In the fast stage of a robot joint's gearbox, three planets run between a 12-tooth sun (shift +0.3) and an 84-tooth ring (shift -0.3), module 0.5, 20°, with centres 12 mm from the axis. Each turns at about 430 rpm on a ball bearing of 9 mm outside diameter and 4 mm width, whose outer ring is 0.8 mm thick and whose front face lies 0.5 mm behind the carrier's arm; a 5.4 mm pin head holds the inner ring from behind, and a fixed plate lies 6.3 mm behind the arm. The load is about 40 N at each mesh at peak, in grease for life, the stage is lowered into the ring and over the sun with its rear end first, and 4,500 planets are needed a year.

Ring and sun leave (84 - 12) / 2 = 36 teeth, with the ring's shift of -0.3. Each tooth meets the hard sun many times a minute for life, so the gear is 16MnCr5: turned, hobbed, case hardened, and ground in the bore.

40 N is little for these teeth, so the bearing sets the width: 4 mm of seat and a 1 mm lip make 5 mm. The lip stops the bearing when it is pressed in. Its 7.8 mm bore touches only the outer ring and clears the pin's head by 1.2 mm all round. Beside the lip the seat has a relief 0.5 mm wide and 0.2 mm deep, turned before hardening. Without it the grinding wheel would leave a radius in the corner, and the bearing's own corner may be as small as 0.1 mm, so the bearing could stand off the lip. The relief and the lead-in leave 3.2 mm of ground seat to hold the bearing, and 3.5 mm of steel stay between the relief and the tooth roots.

The seat is 8.99 mm (N6, 8.984 to 8.993), a light press that keeps the bearing from creeping. At its tightest it takes up about 0.013 mm of play, more than the 0.005 to 0.010 mm of an ordinary miniature bearing, so the bearing is ordered with MC5 play, 0.013 to 0.020 mm. The rear tooth ends have a 0.5 mm chamfer, because they enter the mesh first.

The part in CadQuery (millimetres):

```python
"""First planet, front end up: z = 0 is its rear face, 5.5 mm behind the carrier's arm.

Names that end in _Z are heights above the joint's rear face."""

import cadquery as cq
from math import acos, cos, pi, radians, sin, tan

EDGE, LEAD = 0.2, 0.3  # broken edge, lead-in
N6 = 0.01
MODULE, PRESSURE_ANGLE, SHIFT, BACKLASH, ROOT_FILLET = 0.5, 20, 0.3, 0.015, 0.2
PLANET_TEETH = 36
PLANET_TIP_D, PLANET_ROOT_D = (MODULE * (PLANET_TEETH - 2 * SHIFT + k) for k in (2, -2.5))
TOOTH_LEAD = 0.5
WIDE, NARROW, END_PLAY = 9, 5, 0.1
WASHER_T = 0.3
AXLE_D = 4
PLANET_BEARING = (AXLE_D, 9, 4, 0.8)
PLANET_LIP_BORE = 7.8
PLANET_RELIEF_W, PLANET_RELIEF_DEPTH = 0.5, 0.2  # beside the lip, where the grinding wheel runs out
SHIM_T = 0.5
CARRIER_FACE_Z = 73
BACK_PLATE_T = 2.5
SPIDER_T = 3.5
SPIDER_GAP = 0.4
STANDS_OFF = WASHER_T + END_PLAY
WIDE_Z = CARRIER_FACE_Z - STANDS_OFF - WIDE
POST_Z = WIDE_Z - STANDS_OFF
BACK_PLATE_Z = POST_Z - BACK_PLATE_T
SPIDER_Z = BACK_PLATE_Z - SPIDER_GAP - SPIDER_T
NARROW_Z = SPIDER_Z - SHIM_T - NARROW
PLANET_BEARING_Z = SPIDER_Z - SHIM_T - PLANET_BEARING[2]


def polar(r, angle):
    return r * cos(radians(angle)), r * sin(radians(angle))


def flank(teeth, shift, root_d, tip_d, thinner, steps=4):
    """One involute flank from root to tip: (radius, degrees from the tooth's middle)."""
    involute = lambda a: tan(a) - a
    alpha = radians(PRESSURE_ANGLE)
    base_r = MODULE * teeth / 2 * cos(alpha)
    half = (pi / 2 + 2 * shift * tan(alpha) - thinner / MODULE) / teeth + involute(alpha)
    first = max(base_r, root_d / 2)
    radii = [first + (tip_d / 2 - first) * (k / steps) ** 1.5 for k in range(steps + 1)]
    return [(r, (half - involute(acos(min(base_r / r, 1)))) * 180 / pi) for r in radii]


def toothed(teeth, shift, root_d, tip_d, thinner, root_fillet):
    """A gear's outline, with the middle of a tooth on +x."""
    side, step = flank(teeth, shift, root_d, tip_d, thinner), 360 / teeth
    (first_r, foot), (tip_r, top), root_r = side[0], side[-1], root_d / 2
    toe = foot + root_fillet / root_r * 180 / pi
    middle_r, middle = (2 * root_r + first_r) / 3, (3 * foot + toe) / 4
    outline = cq.Workplane("XY").moveTo(*polar(root_r, -toe))
    for k in range(teeth):
        a = k * step
        outline = (
            outline
            .threePointArc(polar(middle_r, a - middle), polar(first_r, a - foot))
            .spline([polar(r, a - b) for r, b in side[1:]], includeCurrent=True)
            .threePointArc(polar(tip_r, a), polar(tip_r, a + top))
            .spline([polar(r, a + b) for r, b in side[-2::-1]], includeCurrent=True)
            .threePointArc(polar(middle_r, a + middle), polar(root_r, a + toe))
            .threePointArc(polar(root_r, a + step / 2), polar(root_r, a + step - toe))
        )
    return outline.close()


PLANET_SEAT_D = PLANET_BEARING[1] - N6
PLANET_LIP = PLANET_BEARING_Z - NARROW_Z

tip_r, lip_r, seat_r = PLANET_TIP_D / 2, PLANET_LIP_BORE / 2, PLANET_SEAT_D / 2
relief_r = seat_r + PLANET_RELIEF_DEPTH
blank = (
    cq.Workplane("XZ")
    .polyline([
        (tip_r - TOOTH_LEAD, 0), (tip_r, TOOTH_LEAD),
        (tip_r, NARROW - EDGE), (tip_r - EDGE, NARROW),
        (seat_r + LEAD, NARROW), (seat_r, NARROW - LEAD),
        (seat_r, PLANET_LIP + PLANET_RELIEF_W), (relief_r, PLANET_LIP + PLANET_RELIEF_W),
        (relief_r, PLANET_LIP), (lip_r, PLANET_LIP),
        (lip_r, EDGE), (lip_r + EDGE, 0),
    ])
    .close()
    .revolve(360, (0, 0, 0), (0, 1, 0))
)

teeth = toothed(PLANET_TEETH, -SHIFT, PLANET_ROOT_D, PLANET_TIP_D, BACKLASH, ROOT_FILLET).extrude(NARROW)

result = blank.intersect(teeth)
```
